- The loose half of a collar that grips a cable conduit where it reaches a robot's forearm.
- Conduit: corrugated, 54 mm outside, rubber-like.
- The fixed half is part of the forearm: a half ring 50 mm long and 104 mm across, with 14 mm radii at both ends, a 53 mm bore left as cast, and a flat joint through the conduit's axis.
- Datum: the conduit's axis and one end of the collar. Two M8 threads, 19 mm deep, stand square to the joint, 38 mm either side of the axis and 25 mm from the end.
- The moving harness drags with about 150 N in any direction.
- Hoses and leads brush past, so there must be no sharp edges or proud screw heads.
- Spatter and dust. 1,000 a year.

Hoses brush past the collar, so this half carries on the round shape of the fixed one: 104 mm across, 50 mm long, with 14 mm radii at both ends. Such a rounded shape suits a sand mould in A356. Flat ends and scallop walls that stood square to the joint would tear the sand, so both have 2° of draft. Only the joint is faced, and the holes are drilled.

The bore is 53 mm, 1 mm less than the conduit, but both halves of it are left as cast, and sand casting can put it out by 1 mm. With both joints through the bore's axis, the closed collar would therefore squeeze the conduit by anything from 0 to 2 mm, and might not hold it. So this half's joint is faced 1.5 mm deeper, 17.5 mm below the screws' seats; the squeeze across the joint is then 1.5 to 3.5 mm. The corrugations help to hold the 150 N; the grip is to be tested.

Each screw sits in a scallop that opens outward. Its seat lies 17.5 mm above the joint, so the head stays within the round outline and a key still reaches it. An M8 × 35 screw then goes 17.5 mm into the 19 mm of thread. Between the 9 mm hole and the bore 7 mm of metal remain at the joint.

Sharp rims on the scallops and sharp ends on the bore would chafe the hoses, the leads and the conduit, so all of them have 2 mm radii.

The model, in build123d:

```python
"""Conduit clamp."""

import math
from functools import cache
from typing import NamedTuple
from build123d import *

CLEAR = {3: 3.4, 4: 4.5, 5: 5.5, 6: 6.6, 8: 9, 10: 11, 12: 13.5, 16: 17.5, 20: 22, 24: 25}
SINK = {6: 11, 8: 15, 12: 20, 16: 26, 20: 32}  # counterbores
LEAD_IN = 1  # chamfer of milled seats


def spot(axis, at, level):
    """The point that lies at `level` along an axis, and at `at` across it."""
    u, v = at
    return Vector({"x": (level, u, v), "y": (u, level, v), "z": (u, v, level)}[axis])


def way(side):
    return spot(side[1], (0, 0), 1 if side[0] == "+" else -1)


def across(axis, level):
    return Pos(spot(axis, (0, 0), level)) * Location({"x": Plane.YZ, "y": Plane.XZ, "z": Plane.XY}[axis])


def polar(r, angle, centre=(0, 0)):
    return (centre[0] + r * math.cos(math.radians(angle)), centre[1] + r * math.sin(math.radians(angle)))


def outline(points):
    """A polygon; a third number rounds that corner."""
    corners = [Vector(p[0], p[1]) for p in points]
    bends = []
    for k, (p, corner) in enumerate(zip(points, corners)):
        back, on = (corners[k - 1] - corner).normalized(), (corners[(k + 1) % len(corners)] - corner).normalized()
        r, half = p[2] if len(p) > 2 else 0, math.radians(back.get_angle(on)) / 2
        bends.append((corner + back * (r / math.tan(half)), corner + (back + on).normalized() * (r / math.sin(half) - r), corner + on * (r / math.tan(half))) if r else (corner,))
    edges = []
    for bend, following in zip(bends, bends[1:] + bends[:1]):
        edges += [Edge.make_three_point_arc(*bend)] if len(bend) > 1 else []
        edges.append(Edge.make_line(bend[-1], following[0]))
    face = Face(Wire(edges))
    return Sketch([face if face.normal_at().Z > 0 else -face])


def oblong(u0, u1, v0, v1, r=0):
    return outline([(u0, v0, r), (u1, v0, r), (u1, v1, r), (u0, v1, r)])


def circle(d, at=(0, 0)):
    with BuildSketch() as sketch:
        with Locations(at):
            Circle(d / 2)
    return sketch.sketch


def lobes(u0, r0, u1, r1):
    """Two circles on the u axis, and the tangents between them."""
    a = 90 - math.degrees(math.asin((r0 - r1) / (u1 - u0)))
    p, q = polar(r0, a, (u0, 0)), polar(r1, a, (u1, 0))
    with BuildSketch() as sketch:
        with BuildLine():
            Line(p, q)
            ThreePointArc(q, (u1 + r1, 0), (q[0], -q[1]))
            Line((q[0], -q[1]), (p[0], -p[1]))
            ThreePointArc((p[0], -p[1]), (u0 - r0, 0), p)
        make_face()
    return sketch.sketch


def slab(sketch, axis, a, b, mode=Mode.ADD, draft=0, edge=0):
    """Extrudes a sketch from a to b along an axis, with draft toward b, or with its rims rounded."""
    run = spot(axis, (0, 0), b - a).normalized()
    face = (across(axis, a) * sketch).face()
    face = face if face.normal_at().dot(run) > 0 else -face
    solid = extrude(face, abs(b - a), dir=run, taper=draft, mode=Mode.PRIVATE).solid()
    if edge:
        solid = solid.fillet(edge, [e for e in solid.edges() if abs((e @ 0.5 - e @ 0.25).dot(run)) < 1e-6])
    add(solid, mode=mode)


def disc(d, axis, a, b, at=(0, 0), mode=Mode.ADD, draft=0, edge=0):
    slab(circle(d, at), axis, a, b, mode, draft, edge)


def spun(profile, axis="z", at=(0, 0), mode=Mode.ADD):
    """Revolves (radius, level) corners about an axis."""
    origin, run = spot(axis, at, 0), way("+" + axis)
    out = way("-z") if axis == "x" else way("-x")
    revolve(Plane(origin, x_dir=out, z_dir=out.cross(run)) * outline(profile), Axis(origin, run), mode=mode)


class Pad(NamedTuple):
    """A round face of a casting that is cast with stock and milled flat."""
    point: Vector
    out: Vector
    d: float
    inner: float


class Seat(NamedTuple):
    """A bored seat with a lead-in; `cored` is the diameter that is open under its floor."""
    point: Vector
    out: Vector
    d: float
    depth: float
    cored: float
    above: float


class Groove(NamedTuple):
    """A circlip's groove in a seat; `point` lies level with its inner wall."""
    point: Vector
    out: Vector
    d: float
    width: float
    bore: float


class Holes(NamedTuple):
    """Drilled, reamed or tapped holes; `sink` is a counterbore's (diameter, depth)."""
    points: list
    out: Vector
    d: float
    depth: float
    pitch: float = 0
    through: bool = False
    sink: tuple = ()
    reamed: bool = False


def drilled(side, level, points, d, depth, **more):
    return Holes([spot(side[1], p, level) for p in points], way(side), d, depth, **more)


def cleared(side, level, points, m, depth, sunk=0):
    return drilled(side, level, points, CLEAR[m], depth, through=True, sink=(SINK[m], sunk) if sunk else ())


def cutters(feature):
    """The solids that a seat or a set of holes takes away."""
    if isinstance(feature, Pad):
        return []
    if isinstance(feature, Groove):
        return [Solid.make_cylinder(feature.d / 2, feature.width, Plane(feature.point, z_dir=feature.out))]
    r, deep = feature.d / 2, feature.depth
    if isinstance(feature, Seat):
        mouth = [(r + LEAD_IN, 0), (r, -LEAD_IN)] if not feature.above else [(r, feature.above)]
        steps, points = [(0, feature.above), *mouth, (r, -deep), (0, -deep)], [feature.point]
    else:
        over = 2 if feature.pitch or not feature.through else 0.5
        mouth = [(feature.sink[0] / 2, over), (feature.sink[0] / 2, -feature.sink[1]), (r, -feature.sink[1])] if feature.sink else [(r, over)]
        core, run_out = r - feature.pitch / 2, deep + 3 * feature.pitch
        foot = [(r, -deep), (core, -deep), (core, -run_out), (0, -run_out)] if feature.pitch else [(r, -deep), (0, -deep)]
        steps, points = [(0, over), *mouth, *([(r, -deep - 0.5), (0, -deep - 0.5)] if feature.through else foot)], feature.points
    tool = Solid.revolve(Face(Wire.make_polygon([(a, 0, b) for a, b in steps])), 360, Axis.Z)
    return [tool.moved(Location(Plane(p, z_dir=feature.out))) for p in points]


def machine(features):
    if tools := [tool for feature in features for tool in cutters(feature)]:
        add(tools, mode=Mode.SUBTRACT)


CONDUIT_GRIP = 53
CLAMP_L = 50
CLAMP_H = 52
CLAMP_SCREWS = (-38, 38)
CLAMP_EDGE, CLAMP_GRIP = 14, 19
CLAMP_JOINT, CLAMP_DRAFT, CLAMP_ROUND = 1.5, 2, 2  # the joint lies this far above the conduit's axis until the screws close it
CLAMP_CUTS = [cleared("+y", CLAMP_GRIP, [(h, CLAMP_L / 2) for h in CLAMP_SCREWS], 8, CLAMP_GRIP)]


def half_collar(side):
    """One half of the round collar that grips the conduit."""
    spun([(0, 0), (CLAMP_H, 0, CLAMP_EDGE), (CLAMP_H, CLAMP_L, CLAMP_EDGE), (0, CLAMP_L)])
    slab(oblong(-60, 60, *sorted((0, -60 * side))), "z", 0, CLAMP_L, Mode.SUBTRACT)
    disc(CONDUIT_GRIP, "z", 0, CLAMP_L, mode=Mode.SUBTRACT)


@cache
def clamp_body():
    with BuildPart() as body:
        half_collar(1)
        low, high = [y * math.tan(math.radians(CLAMP_DRAFT)) for y in (CLAMP_JOINT, 60)]
        slab(outline([(CLAMP_JOINT, low), (60, high), (60, CLAMP_L - high), (CLAMP_JOINT, CLAMP_L - low)]), "x", -60, 60, Mode.INTERSECT)  # the deeper joint, and the draft of the ends
        fillet([edge for edge in body.edges() if abs((edge @ 0.5).Y - CONDUIT_GRIP / 2) < 1], CLAMP_ROUND)  # ends of the bore
        for h in CLAMP_SCREWS:  # a scallop for each screw's head, which narrows to a radius of 8 at the seat
            slab(Pos(h, CLAMP_L / 2) * Rot(0, 0, 180 * (h < 0)) * lobes(0, 9.2, 20, 10.2), "y", CLAMP_H, CLAMP_GRIP, Mode.SUBTRACT, CLAMP_DRAFT, 1)
        fillet([edge for face in body.faces() for wire in face.inner_wires() for edge in wire.edges()], CLAMP_ROUND)  # rims of the scallops
    return body.part


body = clamp_body()
room = None
cuts = CLAMP_CUTS

with BuildPart() as piece:
    add(body)
    if room:
        add(room, mode=Mode.SUBTRACT)
    machine(cuts)

result = piece.part
```
